Between the hot piston of a melt accumulator and the hydraulic ram that drives it, we need a heat barrier. The piston's top face is flat and at about 200 °C; the ram above runs in oil seals.

Measured from the common axis: the ram's foot is a ring of 420 mm outside and 200 mm inside diameter, with four 22 mm holes on a 365 mm circle, the first at 22.5°. M20 bolts pass through them into the piston. A steel drip tray, 574 mm across and 2 mm thick, lies under the foot and must not touch the piston either. A 160 mm stem passes through the centre, and the piston travels 380 mm along it. Two screw pockets in the piston begin 287 mm from the axis and should stay uncovered. Eight more, 26 mm wide, lie nearer the axis and may be covered; four of them are wholly under the ram's foot.

Every shot presses the ram down with 4485 kN. Forty machines a year, one each.

This barrier has to stop heat while it carries the whole shot. Under the ram's foot the pressure is 4,485,000 N over about 103,400 mm², the ring less its bolt holes and the screw pockets beneath it, or 43 N/mm². Ordinary plastics would creep under that at 200 °C. Mica board stands both, and conducts heat over a hundred times worse than steel.

The part is a plain ring cut from 20 mm board, so both faces stay flat and the load spreads evenly. Its 570 mm diameter lies under the whole flat floor of the drip tray, which keeps the tray and its leak oil off the hot piston. It also ends 2 mm short of the two screw pockets.

The 164 mm hole clears the sliding stem by 2 mm a side. Four 22 mm holes pass the M20 bolts with 1 mm of play all round. The bolts lead heat across too: their section is only about a hundredth of the foot's, but steel conducts over a hundred times better than mica. Over the 62 mm from the piston to their heads, they pass about half as much as the board under the foot. Together that is still only about a hundredth of what 20 mm of solid steel would pass.

The part in build123d (millimetres):

```python
"""Ram insulator."""

from math import cos, radians, sin
from build123d import *

def circle(d, n, start=0):
    return [(d / 2 * cos(radians(start + 360 * k / n)), d / 2 * sin(radians(start + 360 * k / n))) for k in range(n)]


UP = (0, 0, 1)
RIGHT = (1, 0, 0)
FAR = (0, 1, 0)
CLEAR = {5: 5.5, 6: 6.6, 8: 9, 10: 11, 12: 13.5, 14: 16, 16: 17.5, 20: 22, 24: 26, 30: 33, 36: 39}
HEAT_BREAK = 20  # thickness of the mica board
STEM_D = 160
RAM_BOLTS = (365, 4, 22.5)
DRIP_TRAY = (570, 35, 2)
CUT = Mode.SUBTRACT
CENTRE = ((0, 0),)


def across(axis, at):
    """The sketch plane square to an axis. Its coordinates are (y, z) for X, (x, z) for Y and (x, y) for Z."""
    return {"X": Plane.YZ.offset(at), "Y": Plane.XZ.offset(-at), "Z": Plane.XY.offset(at)}[axis]


def push(sketch, start, end, axis, mode):
    extrude(sketch, amount=end - start, dir={"X": RIGHT, "Y": FAR, "Z": UP}[axis], mode=mode)


def rod(d, start, end, at=CENTRE, axis="Z", mode=Mode.ADD):
    with BuildSketch(across(axis, start)) as rounds:
        with Locations(*at):
            Circle(d / 2)
    push(rounds.sketch, start, end, axis, mode)


def bore(d, start, end, at=CENTRE, axis="Z"):
    rod(d, start, end, at, axis, CUT)


def round_bar(d, start, end, axis="Z", inside=0):
    with BuildPart() as part:
        rod(d, start, end, axis=axis)
        if inside:
            bore(inside, start, end, axis=axis)
    return part.part


with BuildPart() as part:
    add(round_bar(DRIP_TRAY[0], 0, HEAT_BREAK, inside=STEM_D + 4))
    bore(CLEAR[20], 0, HEAT_BREAK, circle(*RAM_BOLTS))

result = part.part
```
